- Keeps fingers and dirt from a greased drive screw under a microscope table, and moves with the table.
- Datum: x right from the table plate's middle, y back from its front edge, z up, with the plate's underside at 45.5.
- Seat: a rail's side face at x 116, with M2.5 threads at (y 94, z 40) and (156, 40).
- To cover: the screw, axis x 106.5, z 26.5, ending at y 160.5, and its pulley from y 63.5.
- The pulley's belt, y 70.5 to 76.5, runs out to the right and crosses x 116 between z 24 and 36.
- The nut's carrier sweeps x 82 to 115, y 83.5 to 160.5, down to z 20.7.
- The arm of a sensor vane, x 87.5 to 122.2, z 17 to 20, passes out to the right; its rear end reaches y 125.
- The fixed base passes overhead at z 32.5, up to x 99.5. Its rear end moves between y 140, with the table fully back, and y 196. The stand's ring fills x below 70.
- A cover stands at x over 115, up to y 87.
- The plate ends at y 163.
- 400 a year.

A trough does this job: a floor under the screw, a low wall on the left, a tall one on the right that reaches the rail, and a closed rear end. At this number I cut it from 1 mm steel, fold it and paint it.

The floor's upper face lies at z 16, 1 below the vane. The left wall's inner face at x 81 clears the nut's carrier by 1, and its top at z 31.5 stays 1 under the base. The rear wall's inner face at y 162 leaves 1.5 behind the carrier at the end of its sweep.

The rear wall is as low as the left one, since the base passes over it too. The base alone leaves a way in: with the table fully back it ends at y 140, and the last 23 of the trough lie open on top. A finger fits through the 14 between the walls and the plate, and can reach the turning screw or be caught when the base comes back over the wall. The trough can't have a roof of its own there, since the nut's carrier sweeps through. So I ask the base's designer for a lid on the base's rear end, 23 long, over x 80 to 99.5, with its underside at z 32.5. It then reaches the rear wall's outer face at y 163, and passes 1 above the walls. The drive mustn't run before this lid is on.

The right wall needs two openings. Up to y 88 it is cut away where the other cover stands and the belt runs out. From there a slot runs on to y 127 and up to z 21, so the vane passes with 1 above it and 2 behind.

Two 2.9 holes take the screws. The folded corners keep open seams of 0.2, so nothing needs welding.

CAD program (CadQuery, mm):

```python
"""Y guard. A trough that keeps fingers and dirt from the Y screw, its nut and its pulley. It is drawn in the stage's own coordinates."""

import cadquery as cq

Y_RANGE = (-50, 6)
TOP, PLATE_T = 54, 8.5
UNDER = TOP - PLATE_T
PLATE_DEPTH = 163
BASE_Z = 32.5
Y_VANE_Y = (12, 75)
Y_VANE_Z = 17
TONGUE_H = 3
COVER_T, COVER_R = 1, 0.8
SEAM, BEND_RELIEF = 0.2, 1  # the folded corners keep open seams and small reliefs
COVER_TOP = UNDER - 0.2
RIGHT_PROFILE = ((115, 15.2), (115, 9.5), (134.2, 9.5), (154.5, 24.4), (154.5, COVER_TOP))
RIGHT_Y = (7, 87)
GUARD_X, GUARD_Y, GUARD_Z = (80, 117), (63, PLATE_DEPTH), 15
GUARD_PROFILE = ((GUARD_X[0], BASE_Z - 1), (GUARD_X[0], GUARD_Z), (GUARD_X[1], GUARD_Z), (GUARD_X[1], COVER_TOP))
GUARD_WALL_Y = RIGHT_Y[1] + 1
GUARD_SCREWS = ((94, 40), (156, 40))
GUARD_SLOT = (Y_VANE_Y[1] - Y_RANGE[0] + 2, Y_VANE_Z + TONGUE_H + 1)  # the vane runs in it: its end and its upper edge
CLEAR = {2: 2.4, 2.5: 2.9, 3: 3.4}


def block(x, y, z):
    """A block between the limits x, y and z."""
    return cq.Workplane("XY", origin=(x[0], y[0], z[0])).box(x[1] - x[0], y[1] - y[0], z[1] - z[0], centered=False)


zone = COVER_R + COVER_T
wall_top = GUARD_PROFILE[0][1]
inner = (
    (GUARD_X[1] - COVER_T, COVER_TOP),
    (GUARD_X[1] - COVER_T, GUARD_Z + COVER_T),
    (GUARD_X[0] + COVER_T, GUARD_Z + COVER_T),
    (GUARD_X[0] + COVER_T, wall_top),
)

# Floor and side walls
guard = (
    cq.Workplane("XZ", origin=(0, GUARD_Y[0], 0))
    .polyline([*GUARD_PROFILE, *inner])
    .close()
    .extrude(GUARD_Y[0] - GUARD_Y[1])
    .edges("|Y").edges(">>Z[1]").fillet(COVER_R)
    .edges("|Y").edges("<Z").fillet(zone)
)

# The end wall stands on its bend, inside the trough
x0, x1 = GUARD_X[0] + zone, GUARD_X[1] - zone
guard = guard.cut(block((x0, x1), (GUARD_Y[1] - zone, GUARD_Y[1] + zone), (GUARD_Z, GUARD_Z + COVER_T)))
x0, x1 = x0 + BEND_RELIEF, x1 - BEND_RELIEF
root_z = GUARD_Z + zone
bend = (
    cq.Workplane("XZ", origin=(x0, GUARD_Y[1] - zone, root_z))
    .moveTo(0, -zone)
    .rect(x1 - x0, COVER_T, centered=False)
    .revolve(90, (0, 0, 0), (1, 0, 0))
)
wall_x = (GUARD_X[0] + COVER_T + SEAM, GUARD_X[1] - COVER_T - SEAM)
wall_y = (GUARD_Y[1] - COVER_T, GUARD_Y[1])
end_wall = block(wall_x, wall_y, (root_z + BEND_RELIEF, wall_top)).union(
    block((x0, x1), wall_y, (root_z, root_z + BEND_RELIEF))
)
guard = guard.union(end_wall.union(bend))

cut_x = (RIGHT_PROFILE[0][0] - 0.5, GUARD_X[1])
guard = guard.cut(block(cut_x, (GUARD_Y[0], GUARD_WALL_Y), (GUARD_Z, UNDER)))  # the right cover stands here
guard = guard.cut(block(cut_x, (GUARD_Y[0], GUARD_SLOT[0]), (GUARD_Z, GUARD_SLOT[1])))
guard = guard.cut(
    cq.Workplane("YZ", origin=(GUARD_X[1], 0, 0))
    .pushPoints(GUARD_SCREWS)
    .circle(CLEAR[2.5] / 2)
    .extrude(-COVER_T)
)

result = guard
```
